A robot's battery, 228 × 144 mm and 8.6 kg, stands on this part, which closes the bottom of a hanging aluminium box and is joined to its 2 mm walls for good. Measured from the battery's centre, the walls' outer faces lie at x -123 and 122 and at y ±78, with 14 mm outer corner radii, and the battery has M6 threads in its underside at x ±90, y ±50. The battery's underside is 104 mm above the road and nothing may hang below 60 mm; kerbs can treble the load, rain and condensation must get out, and 100 are made a year.

The floor is a 245 × 156 mm blank of 2 mm 5052, cut by laser with the walls' 14 mm corner radius. The same alloy and thickness as the walls make an easy weld round the edge, and the box is coated afterwards.

Three times the battery's weight is 253 N. Spread over a plate held at its edges, that gives roughly 20 MPa, so ribs are not needed.

Four 6.6 mm holes pass the battery's screws from below; the pack cannot shift, yet it comes out without opening a weld. Four 3.5 mm drains sit 5.5 mm in from the short edges. There they open into the gap between wall and battery, so the pack does not cover them.

CAD program (CadQuery, mm):

```python
"""Box floor. The battery's centre lies at x = -22, y = 0; z is the height above the road."""

import cadquery as cq

CLEAR = {2.5: 2.9, 3: 3.4, 4: 4.5, 5: 5.5, 6: 6.6, 8: 9}
BOX_X = (-145, 100)
BOX_Y = 78
BOX_Z = 102
BOX_T = 2
BOX_R = 14
BATTERY_X = -22
BATTERY_SCREWS = [(x, y) for x in (-90, 90) for y in (-50, 50)]
BOX_DRAINS = [(BOX_X[0] + 5.5, y) for y in (-40, 40)] + [(BOX_X[1] - 5.5, y) for y in (-40, 40)]

floor = (
    cq.Workplane("XY", origin=(sum(BOX_X) / 2, 0, BOX_Z))
    .rect(BOX_X[1] - BOX_X[0], 2 * BOX_Y)
    .extrude(BOX_T)
    .edges("|Z")
    .fillet(BOX_R)
)
screw_holes = (
    cq.Workplane("XY", origin=(BATTERY_X, 0, BOX_Z))
    .pushPoints(BATTERY_SCREWS)
    .circle(CLEAR[6] / 2)
    .extrude(BOX_T)
)
drains = (
    cq.Workplane("XY", origin=(0, 0, BOX_Z))
    .pushPoints(BOX_DRAINS)
    .circle(3.5 / 2)
    .extrude(BOX_T)
)

result = floor.cut(screw_holes).cut(drains)
```
